A battery monitor reads current as the voltage across this block, which sits in the minus line between two copper bars.

- Current: 1000 A continuous.
- Signal at 1000 A: at least 18 mV. Heat: no more than 25 W.
- The value must hardly change between a cold locker and 125 °C. A fixed error is acceptable, since each finished module is calibrated.
- Both bars are 30 mm wide and 8 mm thick, in line, and are welded to the block's two end faces. Undersides are flush, and nothing may stand above the bars.
- Up to 12 mm may be used between the bars' ends; they are cut to suit.
- 10,000 a year.

A steady value up to 125 °C points to manganin, whose resistance barely moves with temperature; copper's would rise by about 40 % over 100 K.

The signal and heat limits allow 18 to 25 µΩ. A block as wide as the bars, 30 mm, and 7 mm thick has 210 mm². At 9 mm long that gives 0.48 µΩ·m x 9 mm / 210 mm² = 21 µΩ: 21 mV and 21 W at 1000 A. The full 8 mm thickness would give only 18 mV, right on the limit. With the undersides flush, the top stays 1 mm below the bars.

Being a plain block, it is sawn from flat bar and faced to length, which also gives clean, square faces for the butt welds. It is lacquered after welding. What the welds change in its value is taken out in calibration, so no trimming notch is needed.

CAD program (build123d, mm):

```python
"""Shunt resistor."""

from build123d import *

BAR_W = 30
SHUNT_L = 9
ELEMENT_T = 7  # manganin, 210 mm2 over 9 mm: 21 micro-ohm, 21 mV at 1000 A

with BuildPart() as element:
    Box(SHUNT_L, BAR_W, ELEMENT_T)

result = element.part
```
